This ring is pressed on a 30 mm k5 gearbox shaft and carries it on twelve rollers. Take the face against the shaft shoulder as datum. The shoulder is 37 mm in diameter with a 1 mm fillet, and the ring is 19 mm wide to ISO 492 normal class.

The rollers leave a 40.51 mm circle under them and need 0.05 mm of radial play. They are 12 mm long, centred 9.5 mm from the datum, and bear over 5.3 mm each side of centre. Their ends have R0.7 corners and domed rims that touch 0.9 mm above the raceway. A cage with a 46.2 mm bore turns around the ring and floats about 0.2 mm.

The shaft pushes away from its shoulder with up to 1 kN, which must reach the roller ends. With heat it draws back by 0.5 mm, freely. The ring enters endways, far face first, under rollers that sag by up to 0.4 mm. The worst roller load is 20 kN, at up to 150 °C. We build 20,000 a year.

Thrust one way and free travel the other mean a single rib, at the datum face. It is 45 mm in diameter, 0.6 mm clear of the cage, and about 3.5 mm wide. At 1 kN its root sees a mean shear of 2.3 MPa. Its face leans back by 0.5 degrees, so that the domed roller ends can draw oil in.

The 40.46 mm raceway runs to 16 mm from the datum. The rollers bear up to 14.8 mm, so the shaft can draw back nearly 1.2 mm with full contact. Beyond it, a cone 3 mm long and 0.5 mm deep lifts the sagging rollers as the ring enters.

The steel is 100Cr6, turned from tube, through-hardened, tempered at 200 °C to about 61 HRC so that it keeps its size at 150 °C, then ground. An undercut at the rib gives the raceway wheel its run-out. The bore corners are an R1 between two cones, which clear the shaft's fillet after grinding.

CAD program (CadQuery, mm):

```python
"""Inner ring. One rib below, which takes the thrust; the lead-in cone above."""

import math
import cadquery as cq

BORE = 30
WIDTH_BAND = 0.01  # each way: ISO 492 allows 0.02 of variation, and no ring over its nominal width
WIDTH = 19 - WIDTH_BAND
CORNER_R = 1  # between two cones, which run out in the ground seat and face beyond the 1.1 corner of ISO 582
CORNER_DROP = 0.35  # under the seat, where the cones meet
CORNER_RISE = 0.25  # under the face, where the cones meet
CORNER_LENGTH = 2.2  # along the seat
CORNER_REACH = 1.3  # along the face
ROLLER_D = 11
ROLLER_LENGTH = 12
CONTACT = 0.9  # height over the raceway at which dome and rib touch; thrust lifts it to 1.2
RADIAL_PLAY = 0.05  # class C3 of ISO 5753
END_PLAY = 0.04  # of a roller between the outer ribs
OUTER_RACE = 62.51  # leaves no less than the 40.5 of ISO 246 under the rollers
INNER_RACE = OUTER_RACE - 2 * ROLLER_D - RADIAL_PLAY
RIB_LEAN = math.radians(0.5)  # the rib faces lean back further than a roller can tilt
RIB = (WIDTH - ROLLER_LENGTH - END_PLAY) / 2 + CONTACT * RIB_LEAN  # width at the raceway
INNER_RIB_D = 45  # underneath
RIB_CHAMFER = 0.5
RIB_EDGE = 0.2  # broken where the roller ends slide
UNDERCUT_WIDTH = 0.65  # ends inside the roller's corner, so that the raceway's edge carries nothing
UNDERCUT_DEPTH = 0.2  # into the raceway only; the rib's face is ground on round the root
INNER_ROOT_R = 0.35
LEAD_LENGTH = 3  # cone that leads the inner ring in under the rollers
LEAD_DROP = 0.5
LEAD_R = 0.4


def rib_face(height):
    """Level of a lower rib's face at this height over its raceway."""
    return RIB - height * RIB_LEAN


def rib_side(race, rib):
    """A lower rib, from its top over the broken edge and down the face to the root of the undercut."""
    height, way = abs(rib - race), math.copysign(1, rib - race)
    return [(rib, RIB - RIB_EDGE), (rib - way * RIB_EDGE, rib_face(height - RIB_EDGE)),
            (race - way * UNDERCUT_DEPTH, rib_face(-UNDERCUT_DEPTH))]


bore, rib, race = BORE / 2, INNER_RIB_D / 2, INNER_RACE / 2
lower, upper = (bore + CORNER_DROP, CORNER_RISE), (bore + CORNER_DROP, WIDTH - CORNER_RISE)
side, nose = rib_side(race, rib), (race - LEAD_DROP, WIDTH)

section = cq.Sketch().polygon([
    (bore + CORNER_REACH, 0), (rib - RIB_CHAMFER, 0), (rib, RIB_CHAMFER), *side,
    (race - UNDERCUT_DEPTH, RIB + UNDERCUT_WIDTH - UNDERCUT_DEPTH), (race, RIB + UNDERCUT_WIDTH),
    (race, WIDTH - LEAD_LENGTH), nose, (bore + CORNER_REACH, WIDTH), upper,
    (bore, WIDTH - CORNER_LENGTH), (bore, CORNER_LENGTH), lower, (bore + CORNER_REACH, 0),
])
for corner, radius in [(lower, CORNER_R), (upper, CORNER_R), (side[-1], INNER_ROOT_R), (nose, LEAD_R)]:
    section = section.reset().vertices(cq.selectors.NearestToPointSelector((*corner, 0))).fillet(radius)
section.reset()

result = cq.Workplane("XZ").placeSketch(section).revolve(360, (0, 0, 0), (0, 1, 0))
```
